Closing half of the split insulating housing of a 720 V current transformer. Datum: seam z = 0, window axis x = y = 0, mounting plate at x = 28.2; the part extends toward +z.

- Window: bars 20 x 5, 15 x 10, 12 x 12 (long side along y), cable to 17.5 mm.
- Coil: bore 28, outside 44, end at z = 14.1, then 1.1 mm of foam.
- Mating half: 0.7 mm skirts round window and rim, with room behind them 10.2 and 1.7 mm deep. Joint path to the coil: 11 mm.
- Four ST2.2 screws enter 7 mm at x = ±20.9, y = ±19.85.
- Two terminal strips, 12.4 x 2 mm, wire faces at x = -33.8, y = ±16, ending at z = 9.25. M4 screws at z = 4.5, heads 8.3 mm, driven from -x, must stay captive. Under each head is a clamp plate, 10.5 mm along y and 8 mm along z.
- 4 mm2 wires enter from +z.
- Foot tongues 15 x 1.2 x 11 mm at y = ±15.3, 2.5 mm above the plate.
- Sealing cover: at y = ±7.6, grooves 1.5 mm wide and 3 mm deep in the -x side, and catches 2 mm wide and 1.3 mm high on the window face, their steep sides at x = -30.8.
- Finger-safe, V-0; 30,000 a year.

This half closes over parts that already stand in the other one, so it has to find them and insulate the joint. I injection mould it in PA6 V0, drawn along the window, with a slide for the two screwdriver holes.

A lip round the window runs 10 mm into the mating half, behind its skirt. The path through the joint, across the skirt, along the lip and over its end, is over 11 mm. A 1.5 mm rim lip, tapered 3 degrees, leads in and locates the halves.

The terminal grooves have flared mouths with 0.8 mm of lead-in, because the strips may lean a little. The shell screws cut into 1.8 mm pilot holes, 8 mm long, which hold their full 7 mm.

The shell is 17 mm deep: coil end, foam and a 1.8 mm wall. In the window face, funnels narrow to throats of 3.5 x 10 mm, which pass the stripped wire and keep a finger out. Two ribs round each 7 mm screwdriver hole stop the screw's head.

The model, in FreeCAD:

```python
"""Shallow shell, the closing half; the deep shell is its mate.

x = 0 is the middle of the housing, so the window axis lies at x = 9.3: take off 9.3 for the brief's x. y and z are the brief's.
"""

import FreeCAD as App
import Part
from FreeCAD import Vector
from math import atan2, copysign, cos, degrees, radians, sin, tan

HEIGHT, WIDTH = 75, 49
SHALLOW = 17
TOP_X, BASE_X = -HEIGHT / 2, HEIGHT / 2
CORNER_R, EDGE_R = 2, 1.5
FLANK_R, FLANK_END, FLANK_RAMP, FLANK_RISE = 3, 32, 1.5, 0.7  # the long edges are rounder between the corners
DRAFT = 0.6
WALL, TUBE_WALL, RIB, ROOM_R, ROOT_R = 1.8, 2, 1.2, 1.4, 0.3
PLAY = 0.2  # at the strips' edges, between throat and strip, and outside the rim's lip
SKIRT, RIM_LAP, TUBE_LAP = 0.7, 1.5, 10  # lips on the shallow shell lap the deep one's skirts, for creepage
TUBE_PLAY, LIP_TAPER = 0.25, 3  # the rim's lip tapers to lead in and locates the shells; the tube's has more play
WINDOW_X, CABLE_D, MOUTH_R = 9.3, 18, 0.4
BAR_STEPS = [(7.5, 22), (11.5, 16.5), (14.5, 12.5)]  # along x, along y
STEPS_D = 20.2  # the circle round the two small steps
DOVETAIL_X, DOVETAIL_W, DOVETAIL_H, DOVETAIL_ANGLE = -9.5, 13, 4, 60
GROOVE_Y, GROOVE_W, GROOVE_DEPTH = 7.6, 1.5, 3
CATCH_X, CATCH_L, CATCH_TOP, CATCH_W, CATCH_H = -21.5, 4.8, 2, 2, 1.3
NOTCH_W, NOTCH_DEPTH = 10, 2
BOSS_PITCH, BORE_D = (41.8, 39.7), 4.9
BOSS_D = 7
PILOT_BOSS_D, PILOT_D, PILOT_L = 5, 1.8, 8
POLE_Y, FUNNEL_X, FUNNEL_ANGLE = 16, -27.2, 13
FUNNEL_H, FUNNEL_W, FUNNEL_L = 9.2, 10.2, 5
THROAT_H, THROAT_W, RAMP_L, THROAT_IN = 3.5, 10, 1.5, 7.5
SOCKET_L, SOCKET_W, SOCKET_TOP, SOCKET_FOOT, PARTITION_Y = SHALLOW, 15, -33.8, -20.8, 8.5
CHAMBER_W, CHANNEL_W, LEAD_IN = 11, 7.5, 0.8
SCREW_IN, ACCESS_D = 12.5, 7  # holes in the top for a PH2 screwdriver, from the window face
STOP_X, STOP_PITCH = -33.6, 4.4  # two ribs round each hole stop the screw's head while its thread is still full
STRIP_X = -24.5  # its face lies just under the throat, so that no wire catches on its end
STRIP_T = 2
STRIP_W = 12.4
FOOT_Y = 15.3
FOOT_W = 15
FOOT_T = 1.2
OFFSET = 2.5
OFFSET_ANGLE = 55
FLARE = 1.6
TONGUE_L, GRIP, GRIP_PITCH = 11, 0.1, 6  # ribs in the slot hold the tongue by friction, so that it can be replugged by hand
TONGUE_X = BASE_X - OFFSET - FOOT_T
CENTRING_D, CENTRING_NOSE = 27.2, 5  # two ribs and the corners of the tube centre the coil
SIDES = (-1, 1)
BOSSES = [(WINDOW_X + i * BOSS_PITCH[0] / 2, j * BOSS_PITCH[1] / 2) for i in SIDES for j in SIDES]


# A profile is a list of corners, counterclockwise, and the radius drawn round them.


def rectangle(x0, x1, y, width):
    """A sharp profile from x0 to x1, centred on y."""
    low, high = y - width / 2, y + width / 2
    return [(x0, low), (x1, low), (x1, high), (x0, high)], 0


def grown(profiles, amount):
    """The profiles with a rounded margin."""
    return [(corners, radius + amount) for corners, radius in profiles]


def section(profile, z, grow=0):
    """The wire of a profile at z, with its sides moved out by grow."""
    corners, radius = profile
    normals = [degrees(atan2(y1 - y0, x1 - x0)) - 90
               for (x0, y0), (x1, y1) in zip(corners, corners[1:] + corners[:1])]
    points, arcs = [], []
    for (x, y), before, after in zip(corners, normals[-1:] + normals[:-1], normals):
        turn = (after - before) % 360
        if radius:
            arcs.append(Part.makeCircle(radius + grow, Vector(x, y, z), Vector(0, 0, 1), before, before + turn))
        else:
            reach, way = grow / cos(radians(turn / 2)), radians(before + turn / 2)
            points.append(Vector(x + reach * cos(way), y + reach * sin(way), z))
    if not radius:
        return Part.makePolygon(points + points[:1])
    edges = []
    for arc, following in zip(arcs, arcs[1:] + arcs[:1]):
        edges += [arc, Part.makeLine(arc.Vertexes[-1].Point, following.Vertexes[0].Point)]
    return Part.Wire(edges)


def drafted(profiles, z, height, angle=DRAFT):
    """The profiles at z, drawn up or down by height; they widen on the way by angle."""
    grow = abs(height) * tan(radians(angle))
    prisms = []
    for corners, radius in profiles:
        if len(corners) == 1:
            centre = Vector(corners[0][0], corners[0][1], z)
            cone = Part.makeCone(radius, radius + grow, abs(height), centre, Vector(0, 0, height))
            prisms.append(cone.rotated(centre, Vector(0, 0, 1), 90))  # the seam lies toward the bar
        else:
            ends = [section((corners, radius), z), section((corners, radius), z + height, grow)]
            prisms.append(Part.makeLoft(ends, True, True))
    return prisms


def across(points, y, width):
    """A prism along y, centred on y, from points in x and z."""
    corners = [Vector(x, y - width / 2, z) for x, z in points]
    return Part.Face(Part.makePolygon(corners + corners[:1])).extrude(Vector(0, width, 0))


def top_face(shape):
    return max(shape.Faces, key=lambda face: face.CenterOfMass.z)


def top_opening(shape):
    """The edges of the opening in the top face."""
    return min(top_face(shape).Wires, key=lambda wire: wire.BoundBox.DiagonalLength).Edges


def outline(inset, radius):
    x, y = HEIGHT / 2 - inset - radius, WIDTH / 2 - inset - radius
    return [([(-x, -y), (x, -y), (x, y), (-x, y)], radius)]


def bar_and_dovetail():
    """The parts of the window that reach out of the circle round the steps."""
    along, across_y = BAR_STEPS[0]
    x = WINDOW_X + DOVETAIL_X
    wide = DOVETAIL_W / 2
    narrow = wide - DOVETAIL_H / tan(radians(DOVETAIL_ANGLE))
    return [
        rectangle(WINDOW_X - along / 2, WINDOW_X + along / 2, 0, across_y),
        ([(x, -wide), (x + DOVETAIL_H, -narrow), (x + DOVETAIL_H, narrow), (x, wide)], 0),
    ]


def window():
    steps = [rectangle(WINDOW_X, WINDOW_X + along / 2, 0, width) for along, width in BAR_STEPS[1:]]
    return [([(WINDOW_X, 0)], CABLE_D / 2)] + steps + bar_and_dovetail()


def tube(wall):
    """The tube round the window."""
    return grown([([(WINDOW_X, 0)], STEPS_D / 2)] + bar_and_dovetail(), wall)


def recesses(grow=0):
    """Cover grooves and base notch, or the walls behind them."""
    groove, notch = GROOVE_DEPTH + grow, NOTCH_DEPTH + grow
    profiles = [rectangle(TOP_X - groove, TOP_X + groove, side * GROOVE_Y, GROOVE_W + 2 * grow) for side in SIDES]
    return profiles + [rectangle(BASE_X - notch, BASE_X + notch, 0, NOTCH_W + 2 * grow)]


def partitions():
    """The walls behind the recesses, and those that part the two poles."""
    return recesses(RIB) + [rectangle(TOP_X, SOCKET_FOOT, side * PARTITION_Y, RIB) for side in SIDES]


def screw_holes(d):
    return [([boss], d / 2) for boss in BOSSES]


def bosses(d):
    """The screw bosses, run into the side walls."""
    return [([(x, y), (x, y + copysign(d, y))], d / 2) for x, y in BOSSES]


def at_poles(x0, x1, width, pitch=None):
    """A rectangle from x0 to x1 on each pole, or a pair of them."""
    shifts = (-pitch / 2, pitch / 2) if pitch else (0,)
    return [rectangle(x0, x1, side * POLE_Y + shift, width) for side in SIDES for shift in shifts]


def skin(depth, bore_floor):
    """A shell's outside, with all that is sunk into it from the window face."""
    body = drafted(outline(0, CORNER_R), 0, depth, -DRAFT)[0]
    body = body.makeFillet(EDGE_R, top_face(body).Edges)

    flank_y = WIDTH / 2 - (depth - FLANK_R) * tan(radians(DRAFT)) - FLANK_R
    r, end = FLANK_R + 0.02, FLANK_END + FLANK_RAMP  # the round runs out into face and side
    points = [(-FLANK_END, r), (FLANK_END, r), (end, r + FLANK_RISE), (end, 2 * r), (-end, 2 * r), (-end, r + FLANK_RISE)]
    corners = [Vector(x, flank_y + y, depth - FLANK_R) for x, y in points]
    flank = Part.Face(Part.makePolygon(corners + corners[:1]))
    flank = flank.revolve(Vector(0, flank_y, depth - FLANK_R), Vector(1, 0, 0), 90)
    body = body.cut([flank, flank.mirror(Vector(0, 0, 0), Vector(0, 1, 0))])

    body = body.cut(drafted(window(), 0, depth))
    body = body.makeFillet(MOUTH_R, top_opening(body))
    body = body.cut(drafted(recesses(), 0, depth) + drafted(screw_holes(BORE_D), bore_floor, depth))

    funnels = at_poles(FUNNEL_X - FUNNEL_H / 2, FUNNEL_X + FUNNEL_H / 2, FUNNEL_W)
    throats = at_poles(STRIP_X - PLAY - THROAT_H, STRIP_X - PLAY, THROAT_W)
    body = body.cut(drafted(funnels, depth - FUNNEL_L, FUNNEL_L + 1, FUNNEL_ANGLE))
    ramps = [Part.makeLoft([section(funnel, depth - FUNNEL_L), section(throat, depth - FUNNEL_L - RAMP_L)], True, True)
             for funnel, throat in zip(funnels, throats)]
    body = body.cut(ramps)
    body = body.cut([Part.Face(section(throat, depth - THROAT_IN)).extrude(Vector(0, 0, THROAT_IN - FUNNEL_L - RAMP_L))
                     for throat in throats])

    foot_slots = []
    end_w = (FOOT_W - GRIP_PITCH - RIB) / 2
    for y in [side * FOOT_Y for side in SIDES]:
        foot_slots.append(rectangle(TONGUE_X, TONGUE_X + FOOT_T, y, GRIP_PITCH - RIB))
        for side in SIDES:
            foot_slots.append(rectangle(TONGUE_X, TONGUE_X + FOOT_T, y + side * (FOOT_W - end_w) / 2, end_w))
        foot_slots.append(rectangle(TONGUE_X + GRIP, TONGUE_X + FOOT_T - GRIP, y, GRIP_PITCH + 2 * RIB))  # between the ribs
    body = body.cut(drafted(foot_slots, depth - TONGUE_L, TONGUE_L))
    x = TONGUE_X + FOOT_T / 2
    flare = [(x, depth), (x, depth - FLARE), (x + FLARE * tan(radians(OFFSET_ANGLE)), depth)]  # flared for the foot's offset
    body = body.cut([across(flare, side * FOOT_Y, FOOT_W + PLAY) for side in SIDES])

    top = depth + CATCH_H
    points = [(CATCH_X, depth), (CATCH_X, top), (CATCH_X - CATCH_TOP, top), (CATCH_X - CATCH_L, depth)]
    catches = []
    for side in SIDES:
        catch = across(points, side * GROOVE_Y, CATCH_W)
        edges = [e for e in catch.Edges if e.CenterOfMass.z > top - 0.01 and e.BoundBox.XLength < 0.01]
        catches.append(catch.makeFillet(MOUTH_R, edges))
    return body.fuse(catches).removeSplitter()


def centring_ribs(z, height):
    """They rise from the tube at z, with sloping noses."""
    ribs = drafted([rectangle(WINDOW_X - CENTRING_D / 2, WINDOW_X + CENTRING_D / 2, 0, RIB)], z, height)[0]
    low = (CENTRING_D - CENTRING_NOSE) / 2
    high = low + height * (1 / 2 + tan(radians(DRAFT)))
    noses = [(WINDOW_X - low, z), (WINDOW_X + low, z), (WINDOW_X + high, z + height), (WINDOW_X - high, z + height)]
    return ribs.common(across(noses, 0, 2 * RIB))


def tube_space(half):
    """A block round the tube, beyond the seam."""
    return Part.makeBox(2 * half, 2 * half, TUBE_LAP, Vector(WINDOW_X - half, -half, -TUBE_LAP))


def room(depth):
    """A shell's inside, open toward the seam, with the space round the tube's lip. It takes the screws' threads."""
    hollow = drafted(outline(WALL, CORNER_R), 0, depth - WALL, -DRAFT)[0]
    hollow = hollow.makeFillet(ROOM_R, top_face(hollow).Edges)
    hollow = hollow.fuse(tube_space(CENTRING_D / 2 + 1))
    hollow = hollow.cut(drafted(at_poles(SOCKET_TOP, SOCKET_FOOT, SOCKET_W), depth - SOCKET_L, SOCKET_L))
    hollow = hollow.cut(drafted(bosses(PILOT_BOSS_D), 0, depth))
    lip_wall = TUBE_WALL - TUBE_LAP * tan(radians(DRAFT))  # at the end of the tube's lip
    hollow = hollow.cut(drafted(tube(lip_wall), -TUBE_LAP, TUBE_LAP + depth))
    hollow = hollow.makeFillet(ROOT_R, top_opening(hollow))
    hollow = hollow.cut(centring_ribs(0, depth))
    hollow = hollow.cut(drafted(bosses(BOSS_D), PILOT_L - WALL, depth))
    hollow = hollow.cut(drafted(partitions(), 0, depth))

    foot_boxes = [rectangle(TONGUE_X - RIB, TONGUE_X + OFFSET + FOOT_T, side * FOOT_Y, FOOT_W + 3 * RIB) for side in SIDES]
    hollow = hollow.cut(drafted(foot_boxes, depth - TONGUE_L - WALL, depth))

    seats = (at_poles(SOCKET_TOP - 1, STRIP_X, CHAMBER_W)
             + at_poles(STRIP_X - PLAY / 2, STRIP_X + STRIP_T + PLAY / 2, STRIP_W + 2 * PLAY)
             + at_poles(STRIP_X, SOCKET_FOOT + 1, CHANNEL_W))
    hollow = hollow.fuse(drafted(seats, depth - THROAT_IN, THROAT_IN - depth))
    x = STRIP_X + STRIP_T / 2
    wide = (STRIP_T + PLAY) / 2 + LEAD_IN
    narrow = wide - 2 * LEAD_IN / tan(radians(60))
    mouth = [(x - wide, 0), (x + wide, 0), (x + narrow, 2 * LEAD_IN), (x - narrow, 2 * LEAD_IN)]  # the grooves' flared mouths
    hollow = hollow.fuse([across(mouth, side * POLE_Y, STRIP_W + 2 * PLAY) for side in SIDES])
    hollow = hollow.cut(drafted(at_poles(TOP_X, STOP_X, RIB, STOP_PITCH), depth - SOCKET_L, SOCKET_L))

    return hollow.fuse(drafted(screw_holes(PILOT_D), 0, PILOT_L, -DRAFT))


def access(depth):
    """The two screwdriver holes through the top wall and its stop ribs."""
    return [Part.makeCylinder(ACCESS_D / 2, STOP_X - TOP_X + 0.5, Vector(TOP_X, side * POLE_Y, depth - SCREW_IN), Vector(1, 0, 0))
            for side in SIDES]


# the tube's lip, still solid outside
sleeve = tube_space(CENTRING_D / 2).cut(drafted(tube(SKIRT + TUBE_PLAY), 0, -TUBE_LAP))

shell = skin(SHALLOW, PILOT_L).fuse(sleeve)
shell = shell.cut(room(SHALLOW))
shell = shell.cut(access(SHALLOW))

# the rim lip
lip = drafted(outline(SKIRT + PLAY, CORNER_R - SKIRT), 0, -RIM_LAP, -LIP_TAPER)[0]
clearance = outline(WALL, CORNER_R) + grown(partitions() + bosses(BOSS_D), 1.5 * PLAY)
lip = lip.cut([Part.Face(section(profile, 0)).extrude(Vector(0, 0, -RIM_LAP)) for profile in clearance])

result = shell.fuse(lip).removeSplitter()
Part.show(result)
```
